Two shafts in a small floor robot stand 71 mm apart, and one large idler carries the drive between them. z = 0 is the face of the boss it turns on.

- Fixed 2 mm steel pin. An upper boss stands at z = 6.9.
- Driving wheel: acetal, 48 teeth, module 0.5, 20°, shift -0.2, axis 32.5 mm away.
- Driven wheel: acetal, 72 teeth, module 0.5, shift -0.2, axis 38.5 mm away on the opposite side.
- Both have their teeth from z = 0.5 to 3.3.
- The case walls stand 22 mm from the pin's axis.
- Speed 220 rpm. With the robot's wheels blocked, 95 mN m at the driven wheel for up to 2 s.
- Greased, in a case that is not sealed against damp air.
- Quantity: 100,000 a year.

The distance to the driving wheel gives 32.5 × 4 - 48 = 82 teeth, and the wheel is 42 mm across its tips, at least 1 mm clear of the case. Nylon 6 is chosen because both partners are acetal. It swells with moisture, so the teeth are 0.125 mm thinner than nominal. The bore is 2.15 mm for the 2 mm pin; it widens slightly as the free hub swells, so this play is for grease and moulding tolerance.

Such a wide wheel on a thin pin wants to tip. The hub is therefore 6.2 mm high, though the teeth are only 2.8 mm wide. Between its lead-ins the bore guides over 5.6 mm, and its play then lets the rim tilt by 0.15 / 5.6 × 21 = 0.56 mm; a hub as short as the teeth would guide over 2.2 mm and allow 1.4 mm. The 0.7 mm left under the upper boss keeps the gate's mark on the hub from rubbing.

A 1.5 mm web joins hub and rim, which keeps the moulding even in thickness. The blocked load is 95 / 18 = 5.3 N on a tooth, or 5.3 / (2.8 × 0.5 × 0.4) = 9 MPa.

The part in build123d (millimetres):

```python
"""Idler gear."""

from math import acos, cos, pi, radians, sin, tan
from build123d import *

DRAFT = 1
RIB_DRAFT = 0.6
LEAD_IN = 0.3
MODULE = 0.5
PRESSURE = radians(20)
BACKLASH = 0.1
NYLON_BACKLASH = 0.25  # nylon wheels swell in damp air
SHIFT = 0.2
IDLER_TEETH = 82
HUB_D = 6.4
PIN_BORE = 2.15
TEETH_Z = 0.5  # underside of the teeth, from the face of the boss
TEETH_TOP = 3.3
WEB_Z = (TEETH_Z + TEETH_TOP) / 2
WEB = 1.5
CUT = Mode.SUBTRACT


def lean(height, angle=DRAFT):
    return abs(height) * tan(radians(angle))


def polar(r, angle):
    return r * cos(angle), r * sin(angle)


def section(*points):
    """An outline of (x, z) points, upright through the axis."""
    return Face(Wire.make_polygon([(x, 0, z) for x, z in points]))


def turned(*points):
    return Solid.revolve(section(*points), 360, Axis.Z)


def stud(d, tip_z, root_z, angle=RIB_DRAFT):
    """A round boss or core pin, d across at its tip."""
    return turned((0, tip_z), (d / 2, tip_z), (d / 2 + lean(root_z - tip_z, angle), root_z), (0, root_z))


def bore(d, z0, z1, angle=0):
    """A bore with a lead-in at both mouths, d across at z0; with an angle it widens toward z1."""
    r0, r1 = d / 2, d / 2 + (z1 - z0 - 2 * LEAD_IN) * tan(radians(angle))
    return turned((0, z0), (r0 + LEAD_IN, z0), (r0, z0 + LEAD_IN), (r1, z1 - LEAD_IN), (r1 + LEAD_IN, z1), (0, z1))


def involute(angle):
    return tan(angle) - angle


def half_tooth(teeth, module, shift, r):
    """Half the angle that a tooth takes at radius r, without backlash."""
    base = module * teeth / 2 * cos(PRESSURE)
    return (pi / 2 + 2 * shift * tan(PRESSURE)) / teeth + involute(PRESSURE) - involute(acos(min(base / r, 1)))


def spur(teeth, module, shift=0, backlash=BACKLASH, inset=0):
    """The outline of an involute gear with a tooth on +x."""
    pitch = module * teeth / 2
    root, tip = pitch + module * (shift - 1.25) - inset, pitch + module * (shift + 0.9) - inset
    start = max(root, pitch * cos(PRESSURE))
    flank = [(r, half_tooth(teeth, module, shift, r) - (backlash / 4 + inset) / pitch) for r in (start, (start + tip) / 2, tip)]
    edges = []
    for k in range(teeth):
        at = 2 * pi * k / teeth
        up, down = ([polar(r, at + side * a) for r, a in flank] for side in (-1, 1))
        feet = [polar(root, at - flank[0][1]), polar(root, at + flank[0][1]), polar(root, at + 2 * pi / teeth - flank[0][1])]
        edges += [Edge.make_three_point_arc(*up), Edge.make_line(up[2], down[2]), Edge.make_three_point_arc(*down[::-1]), Edge.make_line(feet[1], feet[2])]
        if start > root:
            edges += [Edge.make_line(feet[0], up[0]), Edge.make_line(down[0], feet[1])]
    return Face(Wire(edges))


teeth = IDLER_TEETH
shift = SHIFT / 2
hub_z = 0
hub_top = 6.2
bore_d = PIN_BORE
backlash = NYLON_BACKLASH

rim = MODULE * teeth / 2 - 2.2
with BuildPart() as gear:
    extrude(Pos(0, 0, TEETH_Z) * spur(teeth, MODULE, shift, backlash), TEETH_TOP - TEETH_Z)
    with BuildSketch(Plane.XY.offset(TEETH_Z), Plane.XY.offset(WEB_Z + WEB / 2)):
        Circle(rim)
    extrude(amount=WEB_Z - WEB / 2 - TEETH_Z, mode=CUT)
    add(stud(HUB_D, hub_z, WEB_Z))
    add(stud(HUB_D, hub_top, WEB_Z))
    add(bore(bore_d, hub_z, hub_top), mode=CUT)

result = gear.part
```
